Each of two red reflectors on a snow plow stands on a foot 37 mm wide and 20 mm deep, with an M6 stud 16 mm long pointing down, and this bracket holds it level. Taking the stud's axis as datum, the support is the top edge of an upright 8 mm plate, centred 21 mm inboard and running from 14 mm ahead to 14 mm behind. A disc 80 mm across slides up and down past the bracket, centred 49 mm inboard and 50 mm behind, and must not touch it; thrown snow and salt are the only loads that matter, and 2,000 are made a year.

The stud can't go over the supporting plate, because its nut needs room below. So the bracket is a small shelf that reaches out sideways from the plate's top edge.

I make it from 4 mm S235, laser-cut and bent once to an inner radius of 4 mm, then welded on and powder coated with the blade. It is 58 mm wide, centred on the stud, which covers the plate and leaves about 11 mm between the nut and the plate's side.

The front edge turns down to 32 mm below the top. This flange runs along the overhang, so it stiffens the shelf against knocks where a flat strip would bend.

Behind the stud the shelf stops at 14 mm. A square inboard corner would be 41 mm from the sliding disc's centre, just outside the disc's 40 mm radius. That gap of 1.2 mm is too small: the disc has 0.65 mm of side play in its guide, and welding can easily shift the bracket by 1 mm, so they could touch. Both rear corners are therefore clipped by 5 mm at 45°, which widens the gap to 3.8 mm and keeps one bracket for both sides.

The stud's hole is 6.6 mm.

CAD program (CadQuery, mm):

```python
"""Reflector bracket."""

import cadquery as cq

BRACKET_W, BRACKET_T, BRACKET_R, BRACKET_FRONT, BRACKET_BACK, BRACKET_DROP = 58, 4, 4, 22, 14, 32
BRACKET_CLIP = 5  # off both rear corners, to clear the sliding disc

front = -BRACKET_FRONT - BRACKET_T / 2  # outer face of the drop
bend = BRACKET_R + BRACKET_T  # outer bend radius

result = (
    cq.Workplane("YZ")
    .moveTo(front, -BRACKET_DROP)
    .lineTo(front, -bend)
    .tangentArcPoint((front + bend, 0), relative=False)
    .lineTo(BRACKET_BACK, 0)
    .lineTo(BRACKET_BACK, -BRACKET_T)
    .lineTo(front + bend, -BRACKET_T)
    .tangentArcPoint((front + BRACKET_T, -bend), relative=False)
    .lineTo(front + BRACKET_T, -BRACKET_DROP)
    .close()
    .extrude(BRACKET_W / 2, both=True)
    .faces(">Z")
    .workplane(origin=(0, 0, 0))
    .hole(6.6)
    .edges("|Z and >Y")
    .chamfer(BRACKET_CLIP)
)
```
